A hovering toy of 22.5 g is picked up by this piece, which is also the first thing to touch the ceiling and must not hurt anyone or snap. It stands on a 6.2 mm boss at the top of the toy's dome, in a hole 3 mm across and 3.3 deep, whose 1 mm floor has a 1.4 mm clearance hole for a 1.2 x 6 mm tapping screw from inside. There are 43.2 mm of height free above the boss, and 200,000 are needed a year.

It has to bend aside and spring back, so I choose a hard TPU, Shore 55 D, injection moulded. The stem tapers from 2.7 to 2.4 mm, and the tip stands 43.2 mm above the boss. A 1 mm radius at its foot avoids a sharp corner where it bends most.

The 2.9 mm pin fills the hole's depth, and a 6.8 mm collar rests on the boss and keeps the stem upright. The screw leaves 5 mm beyond the floor, so its 0.85 mm pilot runs 5.6 mm deep, through pin and collar into the stem's foot. Near the top, a 6.3 mm flange gives fingertips a hold, and the 3.8 mm tip is a half ball that meets the ceiling. The tool parts along the axis; only the pilot hole needs a slide.

The model, in build123d:

```python
"""Mast. Grip and ceiling bumper, which bends aside at a knock. Origin under the collar."""

import math
from build123d import *

BOSS_BOTTOM = 52
BOSS_TOP = 56.3
SCREW_FLOOR = 1
MAST_TOP, COLLAR_D, COLLAR_H, STEM_D, STEM_TOP_D = 99.5, 6.8, 2, 2.7, 2.4
FLANGE_D, FLANGE_Z, FLANGE_H, TIP_D = 6.3, 94.8, 1.2, 3.8
MAST_PIN_D = 2.9
MAST_PILOT_D = 0.85
MAST_PIN_L = BOSS_TOP - BOSS_BOTTOM - SCREW_FLOOR
LEAD_IN = 0.3
DRAFT = 0.6
PILOT_D = 0.95
CLEAR_D = 1.4
DOME_SCREW_L = 6
PILOT_DEPTH = DOME_SCREW_L - SCREW_FLOOR + 0.6


def lean(height, angle=DRAFT):
    return height * math.tan(math.radians(angle))


def pilot_hole(depth, diameter=PILOT_D):
    """For a tapping screw, downward from its mouth, with a lead-in and the core pin's draft."""
    with BuildPart() as part:
        with BuildSketch(Plane.XZ):
            Polygon((0, 0), (0, -depth), (diameter / 2 - lean(depth) / 2, -depth), (diameter / 2 + lean(depth) / 2, -LEAD_IN), (CLEAR_D / 2, 0), align=None)
        revolve()
    return part.part


flange, top, pin = FLANGE_Z - BOSS_TOP, MAST_TOP - BOSS_TOP, MAST_PIN_D / 2
with BuildPart() as part:
    with BuildSketch(Plane.XZ):
        with BuildLine():
            Polyline((0, top), (0, -MAST_PIN_L), (pin - LEAD_IN, -MAST_PIN_L), (pin, LEAD_IN - MAST_PIN_L), (pin, 0), (COLLAR_D / 2, 0), (COLLAR_D / 2, COLLAR_H - 0.7))
            RadiusArc((COLLAR_D / 2, COLLAR_H - 0.7), (COLLAR_D / 2 - 0.7, COLLAR_H), -0.7)
            Line((COLLAR_D / 2 - 0.7, COLLAR_H), (STEM_D / 2 + 1, COLLAR_H))
            RadiusArc((STEM_D / 2 + 1, COLLAR_H), (STEM_D / 2, COLLAR_H + 1), 1)
            Line((STEM_D / 2, COLLAR_H + 1), (STEM_TOP_D / 2, flange - 2))
            under = TangentArc((STEM_TOP_D / 2, flange - 2), (FLANGE_D / 2 - FLANGE_H / 2, flange), tangent=(0, 1))
            ThreePointArc(under @ 1, (FLANGE_D / 2, flange + FLANGE_H / 2), (FLANGE_D / 2 - FLANGE_H / 2, flange + FLANGE_H))
            RadiusArc((FLANGE_D / 2 - FLANGE_H / 2, flange + FLANGE_H), (TIP_D / 2, flange + FLANGE_H + 0.65), 0.65)
            Line((TIP_D / 2, flange + FLANGE_H + 0.65), (TIP_D / 2, top - TIP_D / 2))
            RadiusArc((TIP_D / 2, top - TIP_D / 2), (0, top), -TIP_D / 2)
        make_face()
    revolve()
    with Locations(Location((0, 0, -MAST_PIN_L), (180, 0, 0))):
        add(pilot_hole(PILOT_DEPTH, MAST_PILOT_D), mode=Mode.SUBTRACT)

result = part.part
```
